Three signals can open this breaker: heat, a current surge and a test button. One rocking bar gathers them and frees the latch. Positions are in mm from its axis.

- Frame plates: inner faces at ±15, 1.5 thick, with 4.2 holes, and stop windows 9 below that allow 11°.
- Two latch ears, 4.6 wide, at ±10.7: their back faces are 8.5 in front of the axis and their tops 0.4 above it. They push backward with 10 N each until the bar lets them pass.
- A live 3 mm screw pushes from behind, 10.1 below the axis. The latch must stay insulated from it.
- Two armature fingers, 5.8 to 14.8 from the middle, push from behind. Their tops are 15.1 below the axis.
- The button pushes down by 1.2, at 8 behind the axis and 10.8 to one side.
- A latch spring, 3.0 inside, bears on the front at 9 to the other side, 11.1 below.
- Annual quantity: 50,000.

The bar separates a live screw from the latch, so it is plastic: PBT with 30 % glass, flame-retardant. Injection moulding makes plate, journals, noses and spring peg in one shot.

Two noses reach forward to within 0.05 mm of the ears. Their lower edges lie 0.4 mm below the axis, so the overlap of 0.8 mm is centred on it. The ears' 20 N then passes through the axis and resists the bar's turning only by friction. At a reach of 8.45 mm the ears are free after about 5.5°, half of the 11° allowed.

A lug to the rear takes the button. Its 1.2 mm at 8 mm from the axis gives at least 8.5°, enough to trip.

The plate is 3 mm thick and hangs 18.6 mm down, which gives the armature's fingers 3.5 mm to strike. Journals of 4 mm run in the frame's holes, and flat tabs 9 mm below them meet the stops.

The model, in build123d:

```python
"""Trip bar, drawn about its axis: X across, Y up, Z to the front.

LATCH_AT, TRIP_BAR_AT, BUTTON_AT and LATCH_SPRING are places in the breaker, not distances from this axis.
"""

from build123d import *

DRAFT = 0.6
PLATE_T = 1.5
FRAME_IN = 15
LATCH_AT = Vector(-32.5, 48.5)
TRIP_BAR_AT = Vector(-42, 75.1)
ROCKER_T = 2
ROCKER_W = 29.6
TAB_W = 3
TRIP_BAR_T = 3
TRIP_JOURNAL = 4
TRIP_BAR_STOP = -9
LATCH_EARS = 27
NOSE_BITE = 0.8
NOSE_Y = 10.8
LATCH_SPRING = (-9, 64)
PEG_D, PEG_H, NOSE_SECTION = 2.5, 1.2, (4, 3.4)
BUTTON_AT = (-50, NOSE_Y)
LATCH_BACK = LATCH_AT.X - ROCKER_T / 2
ON_FLOOR = (Align.CENTER, Align.CENTER, Align.MIN)


def mirrored(half):
    """The corners of a right half, followed by those of the left."""
    return half + [(-x, *rest) for x, *rest in reversed(half)]


def outline(corners, radius=0):
    """A face through corners (x, y) or (x, y, radius of this corner)."""
    with BuildSketch() as face:
        with BuildLine():
            FilletPolyline([c[:2] for c in corners], radius=[c[2] if c[2:] else radius for c in corners], close=True)
        make_face()
    return face.sketch


def drafted(sketch, start, end, taper=DRAFT):
    """A sketch drawn from one level to another, narrowing on the way."""
    level = Plane(origin=(0, 0, start), z_dir=(0, 0, end - start))
    prisms = [Solid.extrude(Pos(0, 0, start) * face, (0, 0, end - start)) for face in sketch.faces()]
    return Part([prism.draft([f for f in prism.faces() if abs(f.normal_at().Z) < 0.5], level, taper) for prism in prisms])


def rectangles(size, radius, *places):
    with BuildSketch() as faces:
        with Locations(*places or [(0, 0)]):
            RectangleRounded(*size, radius)
    return faces.sketch


def tab(level):
    """Corners of a tab that runs in the frame plate."""
    side, end = ROCKER_W / 2, FRAME_IN + PLATE_T + 0.7
    return [(side, level - TAB_W / 2, 0.2), (end, level - TAB_W / 2, 0.5), (end, level + TAB_W / 2, 0.5), (side, level + TAB_W / 2, 0.2)]


side, end = ROCKER_W / 2, FRAME_IN + PLATE_T + 0.5
nose_y = LATCH_AT.Y + LATCH_EARS - NOSE_BITE + 1.6 - TRIP_BAR_AT.Y
with BuildPart() as bar:
    with BuildSketch():
        add(outline(mirrored([(side, -18.6), *tab(TRIP_BAR_STOP), (side, 3), (NOSE_Y - 2.3, 3), (NOSE_Y - 2.3, -6)]), 0.8))
    extrude(amount=TRIP_BAR_T / 2, both=True)
    for way in (-1, 1):
        with BuildSketch(Plane.YZ.offset(way * (side - 1))):
            Circle(TRIP_JOURNAL / 2)
        extrude(amount=way * (end - side + 1))
    add(drafted(rectangles(NOSE_SECTION, 0.4, (NOSE_Y, nose_y), (-NOSE_Y, nose_y)), 0, LATCH_BACK - TRIP_BAR_AT.X - 0.05))
    add(drafted(rectangles(NOSE_SECTION, 0.4, (NOSE_Y, 0)), 0, BUTTON_AT[0] - TRIP_BAR_AT.X - 2.5))
    with Locations((LATCH_SPRING[0], LATCH_SPRING[1] - TRIP_BAR_AT.Y)):
        Cylinder(PEG_D / 2, TRIP_BAR_T / 2 + PEG_H, align=ON_FLOOR)

result = bar.part
```
